Six magnets line the bore of a DC motor, north and south in turn. Something must fill each gap between them, set their positions while the epoxy cures, and keep them from dropping onto the rotor if a bond fails.

Radii are from the motor's axis:
- The gap is 18 mm wide with parallel walls and a flat floor at radius 61.8. It runs the yoke's full 108.5 mm.
- The magnets' edges are flush with the gap's walls, from radius 54.25 to 58.7.
- The rotor's surface turns at radius 53.5.
- An M5 stud passes down the middle of the gap at radius 58.5.
- At peak torque each magnet is pushed sideways with about 150 N.
- The part must not lead flux from one magnet to the next.
- About 100 °C; 3,600 a year.

A solid bar would leave no way for the stud, so I make a channel with its back to the rotor and its legs standing on the gap's floor. Ordinary steel would short-circuit the neighbouring magnets, which rules it out; 304 stainless does not.

The channel is cut by laser from 0.8 mm sheet and both legs are bent up. It is 17.8 mm wide, which leaves 0.1 mm a side for epoxy, and 7.3 mm high. Its back lies at radius 54.4, 0.9 mm off the rotor and slightly behind the magnets' faces. Inside, the stud has 0.8 mm to the back.

The magnets narrow toward the axis, so with the gaps filled they hold each other like the stones of an arch. The length of 108 mm keeps the channel 0.5 mm inside the yoke's length.

The model, in FreeCAD:

```python
"""Pole spacer. x points away from the motor's axis and starts at the channel's back, at radius 54.4; z runs along the motor."""

import FreeCAD as App
import Part
from FreeCAD import Vector

GAP_W, GAP_R = 18, 61.8  # relieved gaps between the raised seats
SPACER_T, SPACER_R, SPACER_PLAY, SPACER_L = 0.8, 54.4, 0.1, 108  # a channel in each gap places the magnets and wedges them in like the stones of an arch
SPACER_W, SPACER_H = GAP_W - 2 * SPACER_PLAY, GAP_R - SPACER_R - SPACER_PLAY


def rounded_back(x, height, width, radius):
    """A bar along z, centred on y, with its two long edges at x rounded."""
    bar = Part.makeBox(height, width, SPACER_L, Vector(x, -width / 2, 0))
    edges = [e for e in bar.Edges if abs(e.CenterOfMass.x - x) < 0.01 and abs(e.Length - SPACER_L) < 0.01]
    return bar.makeFillet(radius, edges)


# its back faces the armature; a tie stud runs between its legs
spacer = rounded_back(0, SPACER_H, SPACER_W, 2 * SPACER_T)
spacer = spacer.cut(rounded_back(SPACER_T, SPACER_H, SPACER_W - 2 * SPACER_T, SPACER_T))

result = spacer
Part.show(result)
```
